A black polycarbonate panel covers the sloped front of a fume cabinet's steel roof, with a touch screen behind its window. Find a way to hold it on without visible fixings; this part is the layer between panel and roof.

Measure from the middle of the slope. The panel is 1 mm thick, 359 mm wide and 121 mm along the slope, with 2 mm corner radii. Its window of 72 x 64 mm is centred 61 mm to the right. The screen's glass, 78 x 69 mm, lies there flush with the roof's surface, in a hole of 79 x 70 mm. Nothing of the layer may show at the panel's edge or in the window.

People press on the panel with their fingers. Temperature may vary by 20 K, and the plastic grows more than the steel. 600 cabinets a year, one each.

A rigid bond would fight the plastic as it warms. Over 357 mm and 20 K, polycarbonate grows by 357 x 20 x (65 - 12) / 1,000,000 = 0.38 mm more than steel, or 0.19 mm at each end. Double-sided foam tape, 0.5 mm thick, takes this up by leaning sideways by less than half its thickness.

The tape covers the whole panel instead of running round its edge, so the 1 mm plastic doesn't give under a finger. It is cut in one piece on a steel-rule die.

Every edge is set back 1 mm behind the panel's: 357 x 119 mm outside, and a window of 74 x 66 mm. That hides the tape and allows for a panel laid slightly askew. Round the window it still laps onto the glass, by 2 mm at the sides and 1.5 mm above and below, and so covers the narrow gap between glass and roof.

CAD program (FreeCAD, mm):

```python
"""Fascia tape. Double-sided foam, which lets the fascia expand on the steel"""

import FreeCAD as App
import Part
from FreeCAD import Vector
from math import cos, radians

WIDTH = 360
SLOPE, SLOPE_RUN = 34, 102
SLOPE_L = SLOPE_RUN / cos(radians(SLOPE))
SCREEN_Y = 61
SCREEN = (72, 64)
FASCIA_TAPE_T = 0.5
inset = 1
t = FASCIA_TAPE_T


def rounded_plate(length, width, radius, x=0):
    """A plate of thickness t on z = 0, centred on (x, 0), with rounded corners"""
    plate = Part.makeBox(length, width, t, Vector(x - length / 2, -width / 2, 0))
    corners = [e for e in plate.Edges if abs(e.Length - t) < 1e-6]
    return plate.makeFillet(radius, corners)


layer = rounded_plate(WIDTH - 1 - 2 * inset, round(SLOPE_L) - 2 - 2 * inset, 2)
window = rounded_plate(SCREEN[0] + 2 * inset, SCREEN[1] + 2 * inset, 1 + inset, SCREEN_Y)

result = layer.cut(window)
Part.show(result)
```
